Inside a ducted boat thruster, four of these hold the motor pod in the middle of its duct, at right angles to each other; with two thrusters a vehicle that makes 96 a year. Distances run forward from the duct's exit, on the axis. The pod's tail is a cone, 60 mm in diameter at 93 mm and 150 mm at 225 mm. The duct's bore widens from 184 mm at 95 mm to 246 mm at 200 mm, and the first 8 mm or so of that are blended by a radius. The propeller's hub ends at 90 mm. The pod weighs about 30 kg with its centre near 350 mm, and is shaken at up to 3 g. Its motor drives the propeller with up to 110 N m, and only the vanes keep the pod from turning the other way. Water must reach the propeller freely, and it is salt.

What limits this part is the water it blocks, so I choose a thin plate set edge-on to the flow: 8 mm of 5052-H32, laser-cut and welded to pod and duct. Four of them cover 6 to 8% of the passage. Each runs from 115 to 190 mm. That starts 25 mm ahead of the propeller's hub and past the blended part of the bore, so both long edges can be straight cuts along the two cones. At 3 g the pod's overhang of about 200 mm makes 175 N m. The upper and lower vanes take it as a pair, some 1.1 kN each along the axis, which bends a section 75 mm long and 8 mm thick to about 8 MPa. The motor's torque bends all four the weak way, across their 8 mm: 27.5 N m each, of which about 11 N m comes on the weld at the pod, or 14 MPa. Together that is 22 MPa, a third of the 65 MPa or so at which 5052 yields beside a weld. The outer edge is 0.12 mm short of the bore, so that the duct slips over.

The model, in build123d:

```python
"""Duct vane."""

from build123d import *

DUCT_L = 200
THROAT_D = 184
THROAT_L = 95
INLET_D = 246
VANE_T = 8
VANE_SPAN = (115, 190)
POD_D = 150
TAIL_Z = 93
TAIL_D = 60
POD_SPAN = (230, 500)


def holes(diameter, points):
    """Round holes in the open sketch."""
    with Locations(*points):
        Circle(diameter / 2, mode=Mode.SUBTRACT)


def plain_plate(corners, thickness, *patterns):
    """A flat plate from its corners, with holes (diameter, points)."""
    with BuildPart() as plate:
        with BuildSketch():
            Polygon(*corners, align=None)
            for diameter, points in patterns:
                holes(diameter, points)
        extrude(amount=thickness)
    return plate.part


def duct_inside(z):
    return THROAT_D + (INLET_D - THROAT_D) * (z - THROAT_L) / (DUCT_L - THROAT_L)


def tail_outside(z):
    return TAIL_D + (POD_D - TAIL_D) * (z - TAIL_Z) / (POD_SPAN[0] - 5 - TAIL_Z)


z0, z1 = VANE_SPAN

result = plain_plate([(tail_outside(z0) / 2, z0), (duct_inside(z0) / 2 - 0.12, z0), (duct_inside(z1) / 2 - 0.12, z1), (tail_outside(z1) / 2, z1)], VANE_T)
```
